- Purpose: shows a fitter when a joint of a handling arm's wrist stands at zero. Two of these parts face each other across the joint, one on each link.
- Seats: milled flats, at least 30.9 mm across and 15 mm along the joint's axis, 99 to 127 mm from that axis. Each has two M3 threads, 20 mm apart across the flat and centred on the zero line, 6 or 7 mm from the edge that faces the partner. The facing edges of a pair are 2 to 4 mm apart.
- Accuracy: the motor's encoder knows its angle within a turn, so the fitter only has to find the right turn. The finest joint moves 1.94° per motor turn.
- Surroundings: indoor, greasy hands, occasional wiping.
- No load.
- 900 a year, six on each arm.

Finding the right motor turn means setting the joint within half of 1.94°. Even at the smallest radius, 99 mm, that is 1.7 mm either way, so a line read by eye is enough and a machined gauge would be wasted.

I use a flat plate of S235, 30 × 15 × 3 mm, which fits the smallest seat. It stands 0.5 to 1.5 mm over the edge toward its partner, and at least 1 mm stays free between the two plates. It is laser-cut with 1.5 mm corners, tumbled and blackened.

The tick is engraved 0.3 mm deep, so wiping can't remove it as it would a printed line. It is 0.2 mm wide and 13 mm long, and runs along the joint's axis toward its partner.

The two 3.4 mm holes lie either side of it. M3 screw heads leave 14.5 mm free between them, so the tick stays in view. The holes also allow 0.2 mm of shift each way for lining up a pair.

The part in build123d (millimetres):

```python
"""Zero mark."""

from math import asin, atan2, cos, dist, radians, sin, tan
from typing import NamedTuple
from build123d import *

CENTRE = (0, 0)
LEAD_IN = 0.8
FLARE = 14
TAPER = 20
WASHER = {6: (6.4, 12, 1.6), 10: (10.5, 20, 2)}  # ISO 7089
PITCH = {3: 0.5, 4: 0.7, 5: 0.8, 6: 1, 8: 1.25, 10: 1.5, 12: 1.75, 16: 2, 20: 2.5, 24: 3}
CLEARANCE = {3: 3.4, 4: 4.5, 5: 5.5, 6: 6.6, 8: 9, 10: 11, 12: 13.5, 16: 17.5, 20: 22}
HEAD = {3: (5.5, 2.5), 4: (7, 3), 5: (8.5, 4), 6: (10, 5), 8: (13, 6), 10: (16, 8), 12: (18, 10), 16: (24, 14), 20: (30, 17)}  # ISO 4762: head, key
WAYS = {"+X": (1, 0, 0), "-X": (-1, 0, 0), "+Y": (0, 1, 0), "-Y": (0, -1, 0), "+Z": (0, 0, 1), "-Z": (0, 0, -1)}


def ring(d, angles, about=CENTRE):
    """Points on a pitch circle."""
    return [(about[0] + d / 2 * cos(radians(a)), about[1] + d / 2 * sin(radians(a))) for a in angles]


def grid(width, height, about=CENTRE):
    """The corners of a rectangle."""
    return [(about[0] + u * width / 2, about[1] + v * height / 2) for u, v in ((1, 1), (-1, 1), (-1, -1), (1, -1))]


def below(side, top, depth):
    """The coordinate that lies so deep under a face that looks to this side."""
    return top - depth if side[0] == "+" else top + depth


def plane(axis, level):
    return {"X": Plane.YZ.offset(level), "Y": Plane.XZ.offset(-level), "Z": Plane.XY.offset(level)}[axis]


def spot(axis, at, level):
    return plane(axis, level).from_local_coords(at)


class Cut(NamedTuple):
    """A machined feature. Its places are (y, z) on an X side, (x, z) on a Y side and (x, y) on a Z side."""

    kind: str  # milled: face, bore, seat (a fit), pilot (a spigot), pocket, slot, spot, back (a face behind a bore),
    # line (a fit that is finished right through), oblong (a slot whose flanks fit), lead (a lead-in), taper (a flat one, for O-rings),
    # flare (one that widens away from its side), sink (the broken edge of a hole); drilled: drill, ream, tap
    side: str
    at: list  # centres, the corners of a pocket or the ends of a slot
    top: float
    depth: float
    d: float  # of a pocket: twice its corner radius
    pitch: float = 0  # of a fine thread


class Screws(NamedTuple):
    """A set of class 12.9 socket cap screws, set with thread-locker. Their heads bear at top, on that side; they clamp grip."""

    frame: Location
    side: str
    at: list
    top: float
    size: int
    length: int
    grip: float

    def clear(self):
        return Cut("drill", self.side, self.at, self.top, self.grip, CLEARANCE[self.size])

    def tapped(self, depth=0):
        depth = depth or self.length - self.grip + 2 * PITCH[self.size]
        return Cut("tap", self.side, self.at, below(self.side, self.top, self.grip), depth, self.size)

    def sunk(self, depth, d=0):
        return Cut("spot", self.side, self.at, below(self.side, self.top, -depth), depth, d or HEAD[self.size][0] + 2)

    def washer_seats(self, depth):
        _, outside, thickness = WASHER[self.size]
        return Cut("spot", self.side, self.at, below(self.side, self.top, thickness - depth), depth, outside + 1)


SHEET = 3
MARK_SIZE, MARK_TICK = (30, 15), 13
MARK_SCREWS = Screws(Location(), "+Z", ring(20, (0, 180)), SHEET, 3, 6, SHEET)


def outline(*corners, r=0):
    """A polygon; a third number rounds that corner, r all the others."""
    with BuildSketch() as sketch:
        with BuildLine():
            Polyline(*[c[:2] for c in corners], close=True)
        make_face()
        for c in corners:
            if radius := c[2] if len(c) > 2 else r:
                fillet(sketch.vertices().sort_by_distance((*c[:2], 0))[0], radius)
    return sketch.sketch


def discs(d, *centres):
    with BuildSketch() as sketch:
        with Locations(*(centres or [CENTRE])):
            Circle(d / 2)
    return sketch.sketch


def wrap(*circles):
    """The outline that runs anticlockwise round circles (x, y, radius); a negative radius is a hollow, 0 a corner."""
    runs = []
    for a, b in zip(circles, circles[1:] + circles[:1]):
        turn = atan2(b[1] - a[1], b[0] - a[0]) - asin((b[2] - a[2]) / dist(a[:2], b[:2]))
        runs.append([Vector(c[0] + c[2] * sin(turn), c[1] - c[2] * cos(turn)) for c in (a, b)])
    with BuildSketch() as sketch:
        with BuildLine():
            for (start, end), (onward, _) in zip(runs, runs[1:] + runs[:1]):
                Line(start, end)
                if end != onward:
                    TangentArc(end, onward, tangent=end - start)
        make_face()
    return sketch.sketch


def slab(sketch, axis, start, end, draft=0, mode=Mode.ADD):
    """Extrudes a sketch along an axis; with draft it narrows toward its end."""
    way = Vector(WAYS[("+" if end > start else "-") + axis])
    faces = [f if f.normal_at().dot(way) > 0 else -f for f in (plane(axis, start) * sketch).faces()]
    return extrude(faces, amount=abs(end - start), dir=way, taper=draft, mode=mode)


def hollow(sketch, axis, start, end, draft=0):
    return slab(sketch, axis, start, end, draft, Mode.SUBTRACT)


def turned(profile, axis="Z", at=CENTRE, mode=Mode.ADD):
    """Revolves corners (radius, level) about an axis."""
    origin, way = spot(axis, at, 0), Vector(WAYS["+" + axis])
    across = Vector(WAYS["-X" if axis == "Z" else "-Z"])
    return revolve(Plane(origin, across, across.cross(way)) * outline(*profile), Axis(origin, way), mode=mode)


def machine(cuts):
    """Takes machined features off the piece in hand."""
    for cut in cuts:
        axis, floor = cut.side[1], below(cut.side, cut.top, cut.depth)
        if cut.kind in ("seat", "pilot"):
            far, lead = (0, LEAD_IN) if cut.kind == "seat" else (0.9 * cut.d, -LEAD_IN)
            wall = [(cut.d / 2, floor), (cut.d / 2, below(cut.side, cut.top, LEAD_IN)), (cut.d / 2 + lead, cut.top)]
            for at in cut.at:
                turned([(far, floor), *wall, (far, cut.top)], axis, at, Mode.SUBTRACT)
        elif cut.kind == "lead":
            turned([(0, floor), (cut.d / 2, floor), (cut.d / 2 + LEAD_IN, cut.top), (0, cut.top)], axis, *cut.at, Mode.SUBTRACT)
        elif cut.kind == "taper":
            turned([(0, floor), (cut.d / 2, floor), (cut.d / 2 + cut.depth * tan(radians(TAPER)), cut.top), (0, cut.top)], axis, *cut.at, Mode.SUBTRACT)
        elif cut.kind == "flare":
            turned([(0, floor), (cut.d / 2 + cut.depth * tan(radians(FLARE)), floor), (cut.d / 2, cut.top), (0, cut.top)], axis, *cut.at, Mode.SUBTRACT)
        elif cut.kind in ("slot", "oblong"):
            hollow(wrap(*[(*at, cut.d / 2) for at in cut.at]), axis, cut.top, floor)
        else:
            hollow(outline(*cut.at, r=cut.d / 2) if cut.kind == "pocket" else discs(cut.d, *cut.at), axis, cut.top, floor)


with BuildPart() as mark:
    slab(outline(*grid(*MARK_SIZE), r=1.5), "Z", 0, SHEET)
    machine([MARK_SCREWS.clear()])
    hollow(outline(*grid(0.2, MARK_TICK)), "Z", SHEET, SHEET - 0.3)  # the engraved tick

result = mark.part
```
